In a sprue gripper, this part turns air pressure into the closing of two jaws. Datum: its own front face, on the axis.

1. It runs 10 mm in a 20 mm cylinder, with a 20 x 14 x 2.55 lip seal, and in a 10 mm guide ahead.
2. A spring, 10.8 mm inside, bears on the front face and pushes back with 14 N at the end of the stroke. The seal drags about 4 N.
3. The jaws' tails end in 4 mm radii. With the jaws open, their centres lie 30.5 mm ahead and 4.5 mm off the axis, on either side. After the stroke they lie 20 mm ahead and 8 mm off.
4. Each tail is 12 mm long. Each jaw must press with 60 N, 36 mm from its pivot, at 5 bar.
5. A million greased strokes a year; 100 pieces.

At 5 bar the bore gives 157 N. Less spring and drag, 70 N is left for each jaw. The tails must be spread, so the rod ends in a wedge.

One even slope through both tail positions would be 18°. With friction of 0.1 it gives about 52 N on the sprue, which is too little. I use two ramps instead: 35° to close quickly, then 12° to grip. The flat ramp gives 70 / tan 17.7° × 12 / 36 = 73 N, enough to cover losses at pivots and guide. A 3 mm radius joins the ramps.

The tails rub on the wedge at every shot, so the piece is 42CrMo4. It is turned in one chucking, then the wedge is milled and induction hardened. The rod is ground to 9.85 mm; its play lets it float, so both tails share the push. The head is 19.9 mm across and 6 long, with a 3 mm groove for the seal. Nickel covers all but the wedge.

The part in CadQuery (millimetres):

```python
"""Piston."""

import math

import cadquery as cq

BREAK = 0.3  # broken edges and small lead-ins
LEAD = 0.5  # lead-in at the rod's end
JAW_OPEN = 17
PIVOT_Y = 8
TAIL_L = 12
TAIL_R = 4
PISTON_STROKE, FAST_RAMP, GRIP_RAMP, KNEE_R, WEDGE_X = 10, 35, 12, 3, -13  # the steep ramp and the knee close the jaws to 8.4 mm at the sprue, the flat one grips with over 60 N a jaw at 5 bar
GUIDE_D = 10
POCKET_X = -23
BORE_D = 20
RETURN_L = 19
PISTON_X, PISTON_L, PISTON_D, ROD_D = POCKET_X - RETURN_L, 6, BORE_D - 0.1, GUIDE_D - 0.15  # the coats take 0.03 of each play; the rod floats, so that both tails share its push
SEAL_D = 14
SEAL_GROOVE_W = 3
ROD_END = WEDGE_X - PISTON_X  # from the piston's front face
NOSE_OPEN = (-PISTON_X - TAIL_L * math.cos(math.radians(JAW_OPEN)), PIVOT_Y - TAIL_L * math.sin(math.radians(JAW_OPEN)))
NOSE_SHUT = (-PISTON_X - TAIL_L - PISTON_STROKE, PIVOT_Y)


def seal_groove(middle, root, width):
    """The seal's groove in the piston's head, as (radius, z), rising."""
    return [(PISTON_D / 2, middle - width / 2), (root / 2, middle - width / 2), (root / 2, middle + width / 2), (PISTON_D / 2, middle + width / 2)]


def ramp(nose, angle):
    """The flank of the wedge that touches a tail's end, as the slope and the height at x = 0 of a line."""
    a = math.radians(angle)
    x, y = nose[0] - TAIL_R * math.sin(a), nose[1] - TAIL_R * math.cos(a)
    return -math.tan(a), y + x * math.tan(a)


def wedge_flank():
    """One side of the wedge seen along the pivots, x from the piston's front face: two ramps that meet at the knee."""
    (fast, fast_y), (grip, grip_y) = ramp(NOSE_OPEN, FAST_RAMP), ramp(NOSE_SHUT, GRIP_RAMP)
    knee_x = (grip_y - fast_y) / (fast - grip)
    top = GUIDE_D / 2 + BREAK
    return [(ROD_END, fast * ROD_END + fast_y), (knee_x, fast * knee_x + fast_y), ((top - grip_y) / grip, top)]


r, rod, flank = PISTON_D / 2, ROD_D / 2, wedge_flank()
piston = (
    cq.Workplane("XZ")
    .polyline([
        (0, -PISTON_L), (r - BREAK, -PISTON_L), (r, BREAK - PISTON_L), *seal_groove(-PISTON_L / 2, SEAL_D, SEAL_GROOVE_W), (r, -BREAK), (r - BREAK, 0),
        (rod, 0), (rod, ROD_END - LEAD), (rod - LEAD, ROD_END), (0, ROD_END),
    ])
    .close()
    .revolve(360, (0, 0), (0, 1))
)

wedge = (
    cq.Workplane("ZY", origin=(GUIDE_D, 0, 0))
    .polyline(flank + [(x, -y) for x, y in reversed(flank)])
    .close()
    .extrude(2 * GUIDE_D)
    .edges("|X")
    .edges(">>Z[1]")  # the knees
    .fillet(KNEE_R)
)

# both flanks of the wedge
wedge_start = flank[-1][0]
flanks = (
    cq.Workplane("ZY", origin=(GUIDE_D, 0, 0))
    .center((wedge_start + ROD_END) / 2, 0)
    .rect(ROD_END - wedge_start, BORE_D)
    .extrude(2 * GUIDE_D)
    .cut(wedge)
)

result = piston.cut(flanks)
```
